At the lower end of an exoskeleton's hip drive, this piece holds the ball screw's tail bearing and the buffer that meets the carriage.

Datum: the screw's axis at the housing's floor; y toward the rail's wall, z up.

- Bearing 8 × 16 × 5 just above the floor, free to float along the screw.
- Floor: flat from y = −4 to 2, then falling to z = −20.2 at y = 13.5.
- Wall at y = 27, with an M4 screw at z = −12.2. The rail, 12 mm wide, ends at z = −6.7. A ledge on the wall, 2 mm high, places rail and piece sideways: at x = −6 in the left drive, at x = 6 in the right.
- Buffer ring 14 × 20 × 4. The carriage's underside is at z = 11.4 at the end of its range and 9.6 at the hard stop; the ring must meet it between. Round the screw the carriage has an M18 hole, right through.
- At the hard stop the guide block (y 14 to 24) reaches z = −6.1. The carriage's flange (y from 11) reaches z = 2.6. Its screw heads, beyond x ±7.1, reach in to y = 9.35 and down to z = 3.7. On the other side the crank's rim turns past at y = −12.
- 140 a year.

The guide block comes down lower than the bearing sits, so a straight bracket from the wall would be hit. I split the piece into a head on the floor and an arm that dives under the block.

The head is 21 mm square and 6.8 mm high. With the 4 mm ring on it the buffer's top is at z = 10.8, so the carriage meets it after its range ends and squeezes it 1.2 mm by the hard stop. Because of the carriage's M18 hole only about the outer 1 mm of the ring's width is pressed, which makes a soft buffer; the hard stop takes the rest. The bearing's pocket is 16.01 mm wide and 5.8 mm deep, which lets the 5 mm bearing float 0.8 mm under a 1 mm lip.

The arm is 12 mm wide, like the rail, and 9 mm high. Its top at z = −7.7 stays 1.0 mm under the rail and 1.6 mm under the guide block. The 3 mm radius at the arm's root is closer: the block's lower edge passes it by only 0.3 mm, which milling tolerances can nearly use up. Before the piece is made, that radius must come down to 2 mm, which leaves 0.6 mm. On both sides of the arm the head is cut back to y = 8.5, and the screw heads pass it by 0.85 mm.

The buffer's push goes straight down into the floor, so 6061 is enough. It is milled.

CAD program (CadQuery, mm):

```python
"""Hip tail block. Its head holds the bearing right under the flexion buffer, and its arm dives under the guide block to the rail's wall. Here z = 0 is the arm's top, 7.7 mm under the housing's floor."""

import cadquery as cq

SCREW_Y = 68
CARRIAGE_FOOT = 11
CARRIAGE_BACK = 14
GUIDE_HEIGHT = 13
RAIL_HALF = 6
RAIL_Y = SCREW_Y + CARRIAGE_BACK + GUIDE_HEIGHT
TAIL_POCKET = 5.8
TAIL_SCREW_Z = -4.5
TAIL_PEDESTAL = 14.5
TAIL_HALF = 10.5
TAIL_RELIEF = CARRIAGE_FOOT - 2.5  # the heads of the carriage's screws pass the hip's tail block in full flexion
TAIL_SEAT = 16.01

HIP_TAIL = -14  # upper face of the tail block's arm
HIP_FLOOR = -6.3  # under the tail bearing
PITCH = 0.7

reach, floor, bottom = RAIL_Y - SCREW_Y, HIP_FLOOR - HIP_TAIL, 2 * TAIL_SCREW_Z

arm = (
    cq.Workplane("YZ")
    .polyline([
        (9, TAIL_PEDESTAL), (TAIL_HALF, TAIL_PEDESTAL), (TAIL_HALF, 9.5), (13.3, 6.7), (13.3, 0),
        (reach, 0), (reach, bottom), (13, bottom), (9, -2.5),
    ])
    .close()
    .extrude(RAIL_HALF, both=True)
    .edges(cq.selectors.NearestToPointSelector((0, TAIL_HALF, 9.5)))
    .fillet(3)
    .edges(cq.selectors.NearestToPointSelector((0, 13.3, 0)))
    .fillet(3)
    .faces(">Y")
    .workplane(origin=(0, reach, TAIL_SCREW_Z))
    .cboreHole(3.3, 4, 8, 8 + 2 * PITCH)
)

head = (
    cq.Workplane("XY", origin=(0, 0, floor))
    .polyline([
        (0, -TAIL_HALF), (TAIL_HALF, -TAIL_HALF), (TAIL_HALF, TAIL_RELIEF),
        (RAIL_HALF, TAIL_RELIEF), (RAIL_HALF, TAIL_HALF), (0, TAIL_HALF),
    ])
    .mirrorY()
    .extrude(TAIL_PEDESTAL - floor)
    .faces("<Z")
    .workplane(origin=(0, 0, floor))
    .cboreHole(13, TAIL_SEAT, TAIL_POCKET)  # bearing 688, G7
)

result = head.union(arm)
```
